Carries a band saw's bow and swings it 0 to 60° for mitre cuts. Datum: swivel axis at deck height, x toward the hinge, z up.
- Turns on a 60 mm journal between a 150 mm ring (z 12) and a 140 mm table (z 64).
- Bow hinge: two 32006 bearings (55 x 17) along y, -130 to -55, at x 218, z 141, square to the swivel.
- Feed cylinder, axis y -115: 16 mm pin at x 121, z 31; 760 N down.
- Spring: M10 post at (312, -62, 24); 310 N up.
- Bow stops at (166, -39, 121) and (198, -72, 189); mitre stops meet it at (58, -58, 26) and (172, 23, 26).
- Control box: two M8 at (200, -130, 48), (234, -130, 48).
- Scale: radius 70, z 43 to 57.
- Side push 720 mm from the hinge: 200 N.
- Coolant, chips; 2,000 a year.

Hub, hinge tower, cylinder boss and spring tail belong in one piece, so that the bow's forces close within it at every mitre. Sand-cast grey iron gives that shape at 2,000 a year, and it is stiff and machines well.

The side push is the hard case: 200 N x 720 mm = 144 N m. The tower uses the full 75 mm, which sets the bearings 54 mm apart between centres and loads each with 2.7 kN. The arm widens toward the tower, and a ridge deepens it there.

Cores from below leave the arm a top skin of about 10 mm. The top stays closed, so chips find no pocket.

Hub and tower are faced and bored in one set-up. An error of 0.1 mm over the tower's width would lean the cut by 0.13 mm in every 100.

The cylinder's pin sits 18 mm deep in a plain 16 mm bore, with M12 behind it. The bore takes the bending, 760 x 24.5 = 18.6 N m, and spares the thread.

The part in CadQuery (millimetres):

```python
"""Swivel arm."""

import cadquery as cq
from math import copysign, cos, radians, sin, tan

SEAT_GRIP = 0.012  # interference of the hinge bearings' seats on the radius, N7
DRAFT, POCKET_DRAFT, STOCK, CAST_FILLET = 1.2, 2, 3, 3  # of the sand castings; STOCK is machined off
STAND_H = 626
DECK_H = 146
DECK_Z = STAND_H + DECK_H
RING_D, RING_H, JOURNAL_D, HUB_TOP = 150, 12, 60, 64
GREASE_Z = 24
GREASE_ANGLE = 100
ARM_HALF, ARM_KNEE, ARM_TAPER, ARM_Z, MITRE_RANGE = 58, 100, 26, (14, 50), 60
SCALE_R = 70
SCALE_Z = (43, 57)
SCALE_ZERO = -93
SCALE_END = 12
SCALE_LAND_W = 15.875
SCALE_SCREW_ANGLES = (SCALE_ZERO + SCALE_END - 3, SCALE_ZERO - MITRE_RANGE - SCALE_END + 3)
HINGE_X, HINGE_Z, TOWER_R, TOWER_Y = 218, 913, 38, (-130, -55)
HINGE_H = HINGE_Z - DECK_Z
ARM_HEEL = [(152, -ARM_HALF, 20), (196, -106, 5), (250, -106, 5), (250, -36, 15)]
HINGE_BORE = 55
HINGE_BEARING_W = 17
HINGE_CORE = 48
UP_STOP_Y = -72
UP_STOP_H = 48
UP_STOP_SEAT = 10
DOWN_STOP_U = -52
DOWN_STOP_Y = -39
DOWN_BOSS_H = 86
SPRING_LOW = (312, 24)
TAIL_Y = (-84, -62)
PIN_HOLE = 16
PIN_SEAT = 18
PIN_SOCKET = 34
BRACKET_SCREW_XZ = [(200, 48), (234, 48)]
TABLE_D = 140
CYLINDER_X = 121
CYLINDER_Y = -115
CYLINDER_Z = 803
BARREL_D = 50.8


def across(axis, start, end):
    low, high = sorted((start, end))
    plane, origin = {"X": ("YZ", (low, 0, 0)), "Y": ("XZ", (0, high, 0)), "Z": ("XY", (0, 0, low))}[axis]
    return cq.Workplane(plane, origin=origin)


def outline(plane, points, inset=0):
    """A polygon on a workplane, drawn in by the inset; a third number in a point is that corner's radius."""
    corners = []
    for before, point, after in zip(points[-1:] + points[:-1], points, points[1:] + points[:1]):
        corner = cq.Vector(*point[:2])
        come = (corner - cq.Vector(*before[:2])).normalized()
        go = (cq.Vector(*after[:2]) - corner).normalized()
        turn, half = come.cross(go).z, come.getAngle(go) / 2
        corner = corner + (go - come) * (inset / turn)
        radius = point[2] - copysign(inset, turn) if len(point) > 2 else 0
        middle = corner + (go - come).normalized() * (radius / cos(half) - radius)
        reach = radius * tan(half)
        corners.append((corner - come * reach, middle, corner + go * reach, radius))
    line = plane.moveTo(corners[0][2].x, corners[0][2].y)
    for start, middle, end, radius in corners[1:] + corners[:1]:
        line = line.lineTo(start.x, start.y)
        if radius:
            line = line.threePointArc(middle, end)
    return line.close()


def prism(axis, points, start, end):
    return outline(across(axis, start, end), points).extrude(abs(end - start))


def drafted(points, parting, end, draft=DRAFT, edge=0):
    """A section that narrows by the draft from the parting to the end, where its edge may be rounded."""
    section = outline(cq.Workplane("XY", origin=(0, 0, parting)), points)
    inset = abs(end - parting) * tan(radians(draft))
    body = outline(section.workplane(offset=end - parting), points, inset).loft(ruled=True)
    return body.faces(">Z").edges().fillet(edge) if edge else body


def oblong(a, b, *radius):
    return [(a[0], b[0], *radius), (a[1], b[0], *radius), (a[1], b[1], *radius), (a[0], b[1], *radius)]


def block(x, y, z, *radius):
    return prism("Z", oblong(x, y, *radius), *z)


def boss(axis, d, start, end, places=((0, 0),)):
    return across(axis, start, end).pushPoints(list(places)).circle(d / 2).extrude(abs(end - start))


def turned(profile):
    """Revolves (radius, z) points about z."""
    return outline(cq.Workplane("XZ"), profile).revolve(360, (0, 0, 0), (0, 1, 0))


def hollow_edges(casting):
    """The sharp inside corners of a casting."""
    solid = casting.solids().val()
    sides = {}
    for face in solid.Faces():
        for edge in face.Edges():
            sides.setdefault(hash(edge), []).append(face)

    def hollow(edge):
        middle, faces = edge.positionAt(0.5), sides[hash(edge)]
        step = faces[0].normalAt(middle) - faces[-1].normalAt(middle)
        return step.Length > 0.25 and solid.isInside(middle + step * 0.01)

    return sorted(filter(hollow, solid.Edges()), key=lambda edge: [round(v, 2) for v in edge.positionAt(0.5).toTuple()])


def root_fillet(casting, before, radius=CAST_FILLET):
    """Rounds the inside corners where the last feature meets the casting as it was before."""
    old = {hash(edge) for edge in before.edges().vals()}
    roots = [edge for edge in hollow_edges(casting) if hash(edge) not in old]
    return casting.newObject(roots).fillet(radius).clean()


def both_sides(half, middle=0):
    """A section that is symmetric in its first coordinate, from its right half."""
    return [(middle + p[0], *p[1:]) for p in half] + [(middle - p[0], *p[1:]) for p in half[::-1]]


def polar(radius, angle):
    return radius * cos(radians(angle)), radius * sin(radians(angle))


PIN_BOSS_XZ, PIN_BOSS_Y = (CYLINDER_X, CYLINDER_Z - DECK_Z), CYLINDER_Y + BARREL_D / 2 - 0.9
DOWN_BOSS_XY = (HINGE_X + DOWN_STOP_U, DOWN_STOP_Y)


def swivel_arm_hollows():
    (low, top), front = ARM_Z, HINGE_X - TOWER_R
    # cored from below
    web = [(84, -46), (144, -46), (144, -16), (front + 13, -16), (front + 13, -1), (98, 46), (84, 46)]
    arm_core = drafted([(*p, 5) for p in web], low, top - 10, POCKET_DRAFT, CAST_FILLET)
    tower_core = drafted(
        oblong((front + 10, HINGE_X + TOWER_R - 10), (TOWER_Y[0] + 22, TOWER_Y[1] - 9), 8),
        low, HINGE_H - 43, POCKET_DRAFT, CAST_FILLET,
    )
    ring = turned([(42, RING_H - STOCK), (61, RING_H - STOCK), (59, 42, 5), (44, 42, 5)])
    rib = drafted(oblong((38, 66), (-8, 8), 2), 44, RING_H - STOCK)  # rib for the grease way
    ring = ring.cut(rib.rotate((0, 0, 0), (0, 0, 1), GREASE_ANGLE))
    return arm_core.union(tower_core).union(ring)


def swivel_arm_casting():
    (low, top), (pin_x, pin_z), front, lean = ARM_Z, PIN_BOSS_XZ, HINGE_X - TOWER_R, tan(radians(DRAFT))
    crown, spread = HINGE_H + TOWER_R, (HINGE_H - low) * lean

    arm = drafted(
        [
            (30, -ARM_HALF, 5),
            *ARM_HEEL,
            (front + 25, ARM_HALF - (front + 25 - ARM_KNEE) * tan(radians(ARM_TAPER)), 12),
            (ARM_KNEE, ARM_HALF, 30),
            (30, ARM_HALF, 5),
        ],
        low, top, edge=CAST_FILLET,
    )
    hub = turned([
        (0, RING_H - STOCK),
        (RING_D / 2 - 0.5, RING_H - STOCK),
        (RING_D / 2, low),
        (RING_D / 2 - 0.4, 32, 60),
        (TABLE_D / 2 - 1.5, HUB_TOP + STOCK),
        (0, HUB_TOP + STOCK),
    ])
    arm = root_fillet(arm.union(hub), arm, 5)

    tower = prism(
        "Y",
        both_sides([(TOWER_R + spread - 1, low), (TOWER_R - TOWER_R * lean - 1, crown, TOWER_R - 2)], HINGE_X),
        TOWER_Y[0] - 10, TOWER_Y[1] + 10,
    ).intersect(prism(
        "X",
        [
            (TOWER_Y[0] - 2 - (crown - low) * lean, low),
            (TOWER_Y[1] + spread, low),
            (TOWER_Y[1] - TOWER_R * lean, crown),
            (TOWER_Y[0] - 2, crown),
        ],
        0, 2 * HINGE_X,
    ))
    arm = root_fillet(arm.union(tower), arm)

    ridge = tower.union(
        cq.Workplane("YZ", origin=(62, 0, 0))
        .polyline([(-16, top), (16, top), (4, top + 5), (-4, top + 5)]).close()
        .workplane(offset=front + 8 - 62)
        .polyline([(-76, top), (-4, top), (-30, top + 22), (-66, top + 22)]).close()
        .workplane(offset=HINGE_X + 16 - front - 8)
        .polyline([(-76, top), (-32, top), (-44, top + 10), (-66, top + 10)]).close()
        .loft(ruled=True)
    )
    ridge = ridge.newObject([edge for edge in hollow_edges(ridge) if edge.Center().z > top + 1]).fillet(5).clean()
    arm = arm.union(ridge)

    up_stop = drafted(
        oblong((HINGE_X - 13, HINGE_X + UP_STOP_SEAT + STOCK), (UP_STOP_Y - 12, UP_STOP_Y + 12), 3),
        HINGE_H + 30, HINGE_H + UP_STOP_H + 10,
    )
    arm = root_fillet(arm.union(up_stop), arm)

    # tail for the spring
    tail = drafted(oblong((HINGE_X, SPRING_LOW[0] + 12), (TAIL_Y[0], TAIL_Y[1] + STOCK), 3), low, low + 22)
    arm = root_fillet(arm.union(tail), arm, 5)

    # boss for the cylinder's pin
    pin_boss = prism(
        "Y", both_sides([(14.4, low), (13.7, pin_z + 14, 13)], pin_x), PIN_BOSS_Y - 10, 8 - ARM_HALF
    ).intersect(drafted(oblong((0, front), (PIN_BOSS_Y - STOCK, 0), 3), low, top))
    arm = root_fillet(arm.union(pin_boss), arm, 5)

    down_h = DOWN_BOSS_H - top
    arm = arm.union(cq.Workplane(obj=cq.Solid.makeCone(13.5, 13.5 - down_h * lean, down_h, cq.Vector(*DOWN_BOSS_XY, top))))
    arm = root_fillet(arm.cut(swivel_arm_hollows()), arm)

    core = turned([
        (0, RING_H - STOCK),
        (25.3, RING_H - STOCK),
        (25, low),
        (JOURNAL_D / 2 - STOCK, HUB_TOP + STOCK),
        (0, HUB_TOP + STOCK),
    ])
    return arm.cut(core).cut(boss("Y", HINGE_CORE, TOWER_Y[0] - 10, TOWER_Y[1] + 10, [(HINGE_X, HINGE_H)]))


def scale_land():
    """The flat that is milled round the hub for the scale."""
    start, end = SCALE_ZERO - MITRE_RANGE - SCALE_END - 1, SCALE_ZERO + SCALE_END + 1
    middle, outer = (start + end) / 2, SCALE_R + SCALE_LAND_W
    return (
        cq.Workplane("XY", origin=(0, 0, SCALE_Z[0] - 2))
        .moveTo(*polar(SCALE_R, start))
        .threePointArc(polar(SCALE_R, middle), polar(SCALE_R, end))
        .tangentArcPoint(polar(outer, end), relative=False)
        .threePointArc(polar(outer, middle), polar(outer, start))
        .tangentArcPoint(polar(SCALE_R, start), relative=False)
        .close()
        .extrude(HUB_TOP)
    )


arm = (
    swivel_arm_casting()
    .cut(boss("Z", RING_D + 10, 0, RING_H))
    .cut(boss("Z", TABLE_D + 10, HUB_TOP, HUB_TOP + STOCK))
    .cut(boss("Z", JOURNAL_D, RING_H, HUB_TOP))
    .cut(scale_land())
    .cut(block((HINGE_X - 50, HINGE_X + 50), (TOWER_Y[0] - 10, TOWER_Y[0]), (0, 2 * HINGE_H)))
    .cut(boss("Y", 50, PIN_BOSS_Y - 10, PIN_BOSS_Y, [PIN_BOSS_XZ]))
    .cut(block((HINGE_X + UP_STOP_SEAT, HINGE_X + 30), TOWER_Y, (HINGE_H + TOWER_R, 2 * HINGE_H)))
    .cut(block((SPRING_LOW[0] - 20, SPRING_LOW[0] + 30), (TAIL_Y[1], TAIL_Y[1] + 20), (0, ARM_Z[1]), SCALE_LAND_W / 2))
)
for y, inward in zip(TOWER_Y, (1, -1)):
    arm = arm.cut(boss("Y", HINGE_BORE - 2 * SEAT_GRIP, y - inward * 2, y + inward * (HINGE_BEARING_W + 2), [(HINGE_X, HINGE_H)]))
for angle in SCALE_SCREW_ANGLES:
    screw = boss("X", 4, SCALE_R - 9.5, SCALE_R + 1, [(0, sum(SCALE_Z) / 2)])
    arm = arm.cut(screw.rotate((0, 0, 0), (0, 0, 1), angle))
grease_way = boss("X", 5, JOURNAL_D / 2 - 1, RING_D / 2 - 9, [(0, GREASE_Z)]).union(
    boss("X", 6, RING_D / 2 - 9, RING_D / 2, [(0, GREASE_Z)])
)
arm = (
    arm.cut(boss("X", 10, HINGE_X - 20, HINGE_X + 20, [(UP_STOP_Y, HINGE_H + UP_STOP_H)]))
    .cut(boss("Z", 10, DOWN_BOSS_H - 31, DOWN_BOSS_H, [DOWN_BOSS_XY]))
    .cut(boss("Y", PIN_HOLE, PIN_BOSS_Y, PIN_BOSS_Y + PIN_SEAT, [PIN_BOSS_XZ]))
    .cut(boss("Y", 12, PIN_BOSS_Y, PIN_BOSS_Y + PIN_SOCKET, [PIN_BOSS_XZ]))
    .cut(boss("Y", 10, *TAIL_Y, [SPRING_LOW]))
    .cut(boss("Y", 8, TOWER_Y[0], TOWER_Y[0] + 25, BRACKET_SCREW_XZ))
    .cut(grease_way.rotate((0, 0, 0), (0, 0, 1), GREASE_ANGLE))
)

result = arm
```
